Datum: output axis, at the inner face of a flat cover. Depth runs away from the cover, x forward, y up.

- Holds a three-stage rover gearbox, its grease and its motor.
- Output gear at (0, 0): 67.2 mm over the tips, depth 0.9 to 10.9. Its 19 mm hub runs out to depth 32.9 and needs support until the axle is fitted.
- Third shaft at (-39.5, 0): gear 57.8 mm, depth 11.9 to 17.9.
- Second shaft at (-73.5, 0): gear 52 mm, depth 18.9 to 22.9.
- Each of these two shafts has a sealed 696 bearing (15 x 5) at depth 24.4 to 29.4.
- Motor at (-95.6, 19.9): face at depth 32.4, pilot 13 mm, two M3 threads 25 mm apart along x.
- Four pillars with 8 mm spigots, 3 mm long, at (22, ±33) and (-25, ±33), on the motor side. Their M4 screws come through cover and case.
- Room: x -118 to +39, y ±42.
- Output torque 16.2 N m peak. 400 a year.

Gear centres and bearing seats must hold their places to hundredths, and 400 a year do not pay for a casting tool and the machining after it. I mill the case from a 6061-T6 block, which also conducts the motor's heat.

The chambers are plain round bores, 2.4 mm larger than the three large gears, and their walls are 2.2 mm. The floor is 8 mm thick at the shaft bearings, enough for the 5 mm bearing seats with a lip behind them. The seats are 14.99 mm for a light press.

The output hub passes through a 19.4 mm hole. The 0.2 mm gap holds back the grease and keeps the gear roughly central until the axle enters. Two 4 mm dowels align the cover's bearings with these, and two M4 threads beside the pillar screws hold it. The motor screws are countersunk in the floor, clear of the gears.

The part in build123d (millimetres):

```python
"""Gear case. The motor sits on its back, at z = 0, and the cover on z = 32.4, so the brief's depth is 32.4 - z. The output gear's hub passes its floor with a narrow gap, which keeps the grease in and the gear in place."""

import math
from build123d import *

CLEAR = {3: 3.4, 4: 4.5, 5: 5.5, 6: 6.6, 8: 9}  # clearance holes
PITCH = {3: 0.5, 4: 0.7, 5: 0.8, 6: 1, 8: 1.25, 16: 1.5, 20: 1.5}
TAP_DRILL = {3: 2.5, 4: 3.3, 5: 4.2, 6: 5, 8: 6.8}
SINK = {3: 6.8, 4: 9}  # countersinks for ISO 10642
SEAT_LEAD = 0.3
TIGHT = 0.02  # the dowel holes are this much under size, for a press fit
SEAT_UNDER = 0.01
S_SEAT = 66.4  # from the rover's centre plane to the seat inside the hull's side wall, on which the cover lies
SEAT_PLAY = 0.1  # between that seat and the cover's outer face
S_WALL_FACE = S_SEAT - SEAT_PLAY
WALL_PLATE_T = 7.9
STAGES = [(0.5, 17, 102, 0), (0.8, 14, 71, 0.35), (1, 13, 66, 0.4)]  # module, pinion, wheel, and the shift that the pinion gains and the wheel loses
PINIONS, GEARS = [(m, a, x) for m, a, b, x in STAGES], [(m, b, -x) for m, a, b, x in STAGES]
PINION_TIPS, GEAR_TIPS = [[m * (teeth + 2 + 2 * x) for m, teeth, x in gears] for gears in (PINIONS, GEARS)]
CENTRES = [m * (a + b) / 2 for m, a, b, x in STAGES]
MOTOR_ANGLE = 138
THIRD_AT, SECOND_AT = (-CENTRES[2], 0), (-CENTRES[2] - CENTRES[1], 0)
MOTOR_AT = (SECOND_AT[0] + CENTRES[0] * math.cos(math.radians(MOTOR_ANGLE)), CENTRES[0] * math.sin(math.radians(MOTOR_ANGLE)))
PLATE_T, S_MOTOR_PLATE = 8, 26
S_GEAR_PLATE = S_WALL_FACE - WALL_PLATE_T
GEAR_BEARING, BEARING_RELIEF = (6, 15, 5), 12  # 696
GEAR_SEAT_D = GEAR_BEARING[1] - SEAT_UNDER
CHAMBERS = [(spot, tip + 2.4) for spot, tip in zip(((0, 0), THIRD_AT, SECOND_AT), GEAR_TIPS[::-1])] + [(MOTOR_AT, 33)]  # centre, diameter
CASE_WALL, CASE_FILLET, CASE_EAR, OUTPUT_WELL, OUTPUT_FLOOR, OUTPUT_PLAY = 2.2, 6.5, 11, 58, 4, 0.4
CASE_SCREWS, CASE_TAPPED = [(-103, -13), (-72, 33)], 10
DOWELS = [(-58, -29.5), (-54, 32)]
DOWEL_D = 4
DOWEL_SUNK = 7
PILLARS = [(x, y) for x in (22, -25) for y in (-33, 33)]  # they tie both gearboxes into one beam across the hull
PILLAR_SPIGOT, PILLAR_SEAT = 8, 3.3
OUTPUT_HUB_D = 19
MOTOR_PILOT = 13
MOTOR_HOLES = 25
MOTOR_SCREWS = [(MOTOR_AT[0] + side * MOTOR_HOLES / 2, MOTOR_AT[1]) for side in (-1, 1)]
UP = (Align.CENTER, Align.CENTER, Align.MIN)
DOWN = (Align.CENTER, Align.CENTER, Align.MAX)


def polygon(points, plane=Plane.XY, radius=0):
    with BuildSketch(plane) as sketch:
        with BuildLine():
            Polyline(*points, close=True)
        make_face()
        if radius:
            fillet(sketch.vertices(), radius)
    return sketch.sketch


def tapped_hole(d, depth):
    """A blind thread that runs down from z = 0, with its core hole three pitches deeper."""
    core, floor = TAP_DRILL[d] / 2, -depth - 3 * PITCH[d]
    with BuildPart() as hole:
        revolve(polygon([(0, 0), (d / 2, 0), (d / 2, -depth), (core, -depth), (core, floor), (0, floor - core / math.tan(math.radians(59)))], Plane.XZ), Axis.Z)
    return hole.part


def case_outline():
    with BuildSketch() as outline:
        for spot, d in [(spot, d + 2 * CASE_WALL) for spot, d in CHAMBERS] + [(spot, CASE_EAR) for spot in PILLARS + CASE_SCREWS] + [(spot, 2 * DOWEL_D) for spot in DOWELS]:
            with Locations(spot):
                Circle(d / 2)
        offset(amount=CASE_FILLET)
        offset(amount=-CASE_FILLET)
    return outline.sketch


def seat(d, depth):
    """A bore that runs down from z = 0, with its lead-in."""
    with BuildPart() as bore:
        revolve(polygon([(0, 0), (d / 2 + SEAT_LEAD, 0), (d / 2, -SEAT_LEAD), (d / 2, -depth), (0, -depth)], Plane.XZ), Axis.Z)
    return bore.part


top = S_GEAR_PLATE - S_MOTOR_PLATE
with BuildPart() as case:
    extrude(case_outline(), amount=top, dir=(0, 0, 1))
    for spot, d in CHAMBERS:
        with Locations((*spot, PLATE_T)):
            Cylinder(d / 2, top, align=UP, mode=Mode.SUBTRACT)
    with Locations((0, 0, OUTPUT_FLOOR)):
        Cylinder(OUTPUT_WELL / 2, top, align=UP, mode=Mode.SUBTRACT)
    with Locations(*[(*spot, PLATE_T) for spot in (SECOND_AT, THIRD_AT)]):
        add(seat(GEAR_SEAT_D, GEAR_BEARING[2]), mode=Mode.SUBTRACT)
    with Locations(*[Location((*spot, 0), (180, 0, 0)) for spot in PILLARS]):
        add(seat(PILLAR_SPIGOT, PILLAR_SEAT), mode=Mode.SUBTRACT)
    for places, d in (([(0, 0)], OUTPUT_HUB_D + OUTPUT_PLAY), ((SECOND_AT, THIRD_AT), BEARING_RELIEF), ([MOTOR_AT], MOTOR_PILOT), (PILLARS, CLEAR[4])):
        with Locations(*places):
            Hole(d / 2)
    with Locations(*[(x, y, PLATE_T) for x, y in MOTOR_SCREWS]):
        CounterSinkHole(CLEAR[3] / 2, SINK[3] / 2, counter_sink_angle=90)
    with Locations(*[(x, y, top) for x, y in CASE_SCREWS]):
        add(tapped_hole(4, CASE_TAPPED), mode=Mode.SUBTRACT)
    with Locations(*[(x, y, top) for x, y in DOWELS]):
        Cylinder((DOWEL_D - TIGHT) / 2, DOWEL_SUNK + 1, align=DOWN, mode=Mode.SUBTRACT)

result = case.part
```
